- Closes the battery bay in a toy's belly. Only a tool may open it.
- Datum: floor under the toy's middle; y rearward, z up. The belly's face is at z 5.3.
- The recess is 50.5 mm wide, from y 45.8 to 81.2, with its ledge at z 6.8. A round extension, 8.1 mm across and up to z 8.7, lies at (-13, 85), joined to the recess by a channel 6.4 mm wide.
- Ahead of the recess the belly is 1.5 mm thick. Above it, two openings 6.6 mm wide at x 14 and -14 reach forward to y 43.
- A 2.3 x 12 mm screw enters a boss at (-13, 85) that starts at z 14.4. Its head is 4.4 mm across and must not stand below the belly.
- Once loosened, the screw must stay in the door. A nylon washer, 4.5 mm across and 0.5 mm thick, is pushed onto its thread above the door. It rides in a pocket 4.9 mm across, from z 8.7 up to the boss.
- Three cells lie crosswise above, lowest point z 7.25, 35 g together. They strike the door in a fall.
- Yearly need: 100,000.

One screw is quickest for a parent, so the other end has to hold itself. Two 6 mm wide tabs reach 1.7 mm over the belly's floor in front. The door goes in tilted, then swings up to its screw.

It is moulded in ABS, 1.5 mm thick, which fills the recess flush with the belly. A gap of about 0.2 mm all round lets it drop in and leaves little for a fingernail to pry at.

The screw sits in a round ear behind the plate. Its head is sunk to a seat at z 7.4, 2.1 mm inside the belly's face, with 1.3 mm of ear over it. From that seat the 12 mm screw gets 5 mm of thread in the boss.

Two low ribs run across under the cells, up to z 7.2. They end 0.05 mm below the largest cell, so in a fall the cells land on them at once and gain no speed.

The model, in build123d:

```python
"""Battery door. Two tabs hook over the floor in front; one screw, kept in the door by a washer, holds the ear behind"""

import math
from build123d import *

BELLY = 5.3
FLOOR = BELLY + 1.5
DRAFT = 0.7
SCREW_HOLE = 2.5
WELL_BORE = 5
CELL_Z = 12.5
BAY_Y = 63.5
BAY_X = 25.1
BAY_HALF = 16.5
REBATE = 1.2
DOOR_TAB_X, DOOR_TAB_W, DOOR_SCREW, EAR_D, EAR_TOP = 14, 6, (-13, 85), 7.6, 8.7


def lean(height, angle=DRAFT):
    return abs(height) * math.tan(math.radians(angle))


def post(x, y, z0, z1, d, angle=DRAFT):
    """A round boss or core pin, d across at z0, that narrows toward z1 (widens, if the angle is negative)."""
    plane = Plane((x, y, z0), z_dir=(0, 0, z1 - z0))
    return Solid.make_cone(d / 2, d / 2 - lean(z1 - z0, angle), abs(z1 - z0), plane) if angle else Solid.make_cylinder(d / 2, abs(z1 - z0), plane)


def slab(x0, x1, y0, y1, z0, z1, angle=DRAFT, corner=0.0):
    """A rib or pocket, at size at z0, that narrows toward z1 (widens, if the angle is negative)."""
    centre, size = ((x0 + x1) / 2, (y0 + y1) / 2), (abs(x1 - x0), abs(y1 - y0))
    with BuildPart() as block:
        with BuildSketch(Plane((*centre, z0))):
            RectangleRounded(*size, corner) if corner else Rectangle(*size)
        extrude(amount=z1 - z0, taper=angle) if z1 > z0 else extrude(amount=z0 - z1, dir=(0, 0, -1), taper=angle)
    return block.part.solid()


def both(*solids):
    """The left side's solids and their mirror images."""
    return [*solids, *(s.mirror(Plane.YZ) for s in solids)]


y0, y1 = BAY_Y - BAY_HALF - REBATE + 0.2, BAY_Y + BAY_HALF + REBATE - 0.2
with BuildPart() as door:
    with BuildSketch(Plane.XY.offset(BELLY)):
        with Locations((0, BAY_Y)):
            RectangleRounded(2 * BAY_X - 0.1, y1 - y0, 0.6)
    extrude(amount=FLOOR - BELLY)
    add([post(*DOOR_SCREW, BELLY, EAR_TOP, EAR_D + 0.05), *both(slab(7, 8.2, y0 + 3, y1 - 3, FLOOR, CELL_Z - 5.3, 0)),
         slab(DOOR_SCREW[0] - 3, DOOR_SCREW[0] + 3, y1 - 1, DOOR_SCREW[1], BELLY, FLOOR, 0)])
    with BuildSketch(Plane.YZ.offset(DOOR_TAB_X - DOOR_TAB_W / 2)):
        Polygon((y0 - 1.9, FLOOR + 0.35), (y0, FLOOR + 0.2), (y0, FLOOR - 0.5), (y0 + 2.6, FLOOR - 0.5), (y0 + 2.2, FLOOR + 1.4), (y0 - 1.9, FLOOR + 1.4), align=None)
    tab = extrude(amount=DOOR_TAB_W)
    mirror(tab, Plane.YZ)
    add([post(*DOOR_SCREW, EAR_TOP - 1.3, 0, WELL_BORE, -DRAFT), post(*DOOR_SCREW, 0, EAR_TOP + 1, SCREW_HOLE, 0)], mode=Mode.SUBTRACT)

result = door.part
```
